The face of a sliding 1U patch panel carries the fibre adapters and is what the user pulls. Datum: plate's back y = 0, panel's underside z = 0, centre x = 0; mm.

- Twelve SC duplex adapters: opening 26.2 x 9.6, two M2 screws 30.7 apart. Fingers must reach each plug.
- Two latches at x ±207, z 34: 7.9 holes, knobs 14.5 across.
- The drawer's floor has its top at z 3.94 and its front edge at y 0. The plate is fixed to it for good.
- The case's top edge behind the plate lies at z 41.95 from y 2.5, and is to be covered. Nothing may rise above z 43.65.
- Rack brackets on both sides leave 435 of width.
- The slide's runners end at y 0, x ±182 to ±216, from z 1.2 up. The plate stops against them.
- Load: 250 N sideways.
- Indoors; 10,000 a year.

Twelve adapters lying down would need a screw pitch that leaves 0.6 mm between neighbouring holes, because the knobs leave only 399.5 mm. Upright at 35 mm pitch, they leave fingers 25.4 mm between openings, but only 2.4 mm beside a knob.

The plate is 1.2 mm DC01, 431 mm wide. That thickness gives an M2 thread three pitches, which is little, but there is no room for collars. With 24 tapped holes and 12 openings in a regular row, one die pierces and blanks the part at this volume. It is then folded.

The top flange, 10 mm deep overall, covers the case's edge with 0.5 mm to spare. A foot 388 mm wide folds back over the drawer's floor and gives a lap of about 11.6 mm for spot welds. Outside the foot, the plate's ends run down to z 0.6 and meet the runners. Threads and latch holes are masked when the plate is coated.

The model, in FreeCAD:

```python
"""Front plate."""

import math

import FreeCAD as App
import Part
from FreeCAD import Vector

T = 1.21
RELIEF_W, RELIEF_PAST = 1.5, 0.8
HEIGHT = 43.65
CARRIAGE_T = 1.52
DRAWER_Z = T + CARRIAGE_T
FLOOR_Z = DRAWER_Z + T
PLATE_W, PLATE_R, PLATE_TOP_FLANGE, PLATE_CORNER = 431, 0.7, 10, 1
PLATE_FOOT, PLATE_LOW = 13.5, 0.6
PLATE_FOOT_W = 388
PLATE_RELIEF = FLOOR_Z + T + PLATE_R + RELIEF_PAST
PORTS, PORT_PITCH, PORT_Z = 12, 35, (FLOOR_Z + HEIGHT) / 2
PORT, PORT_SCREWS, PORT_THREAD = (9.6, 26.2), 30.7, 2  # SC duplex adapter, IEC 61754-4; its M2 x 6 screws get three pitches of thread
LATCH_X, LATCH_Z, LATCH_HOLE = 207, 34, 7.9


def fillet_at(shape, radius, points):
    """Fillet the edges whose midpoints lie nearest to the points."""
    edges = [
        min(shape.Edges, key=lambda e: e.CenterOfMass.distanceToPoint(p)) for p in points
    ]
    return shape.makeFillet(radius, edges)


def folded(width, end, bend, flange):
    """Bent sheet: upright from height end to height bend, then a flange back to y = flange."""
    inner = bend - math.copysign(T, bend - end)
    profile = [(-T, end), (-T, bend), (flange, bend), (flange, inner), (0, inner), (0, end)]
    points = [Vector(-width / 2, y, z) for y, z in profile]
    sheet = Part.Face(Part.makePolygon(points + points[:1])).extrude(Vector(width, 0, 0))
    sheet = fillet_at(sheet, PLATE_R + T, [Vector(0, -T, bend)])
    return fillet_at(sheet, PLATE_R, [Vector(0, 0, inner)])


plate = fillet_at(
    folded(PLATE_W, PLATE_LOW, HEIGHT, PLATE_TOP_FLANGE - T),
    PLATE_CORNER,
    [
        Vector(-PLATE_W / 2, PLATE_TOP_FLANGE - T, HEIGHT - T / 2),
        Vector(PLATE_W / 2, PLATE_TOP_FLANGE - T, HEIGHT - T / 2),
        Vector(-PLATE_W / 2, -T / 2, PLATE_LOW),
        Vector(PLATE_W / 2, -T / 2, PLATE_LOW),
    ],
)

# Foot, which laps the drawer's floor
relief_w = PLATE_FOOT_W + 2 * RELIEF_W
relief = Part.makeBox(relief_w, 4 * T, PLATE_RELIEF, Vector(-relief_w / 2, -2 * T, 0))
foot = fillet_at(
    folded(PLATE_FOOT_W, PLATE_RELIEF, FLOOR_Z, PLATE_FOOT - T),
    PLATE_CORNER,
    [
        Vector(-PLATE_FOOT_W / 2, PLATE_FOOT - T, FLOOR_Z + T / 2),
        Vector(PLATE_FOOT_W / 2, PLATE_FOOT - T, FLOOR_Z + T / 2),
    ],
)
plate = plate.cut(relief).fuse(foot).removeSplitter()

# Ports, with a tapped hole above and below each
port_w, port_h = PORT
ports = []
for i in range(PORTS):
    x = (i - (PORTS - 1) / 2) * PORT_PITCH
    ports.append(Part.makeBox(port_w, T, port_h, Vector(x - port_w / 2, -T, PORT_Z - port_h / 2)))
    for z in (PORT_Z - PORT_SCREWS / 2, PORT_Z + PORT_SCREWS / 2):
        ports.append(Part.makeCylinder(PORT_THREAD / 2, T, Vector(x, -T, z), Vector(0, 1, 0)))
latches = [
    Part.makeCylinder(LATCH_HOLE / 2, T, Vector(x, -T, LATCH_Z), Vector(0, 1, 0))
    for x in (-LATCH_X, LATCH_X)
]

result = plate.cut(ports + latches)
Part.show(result)
```
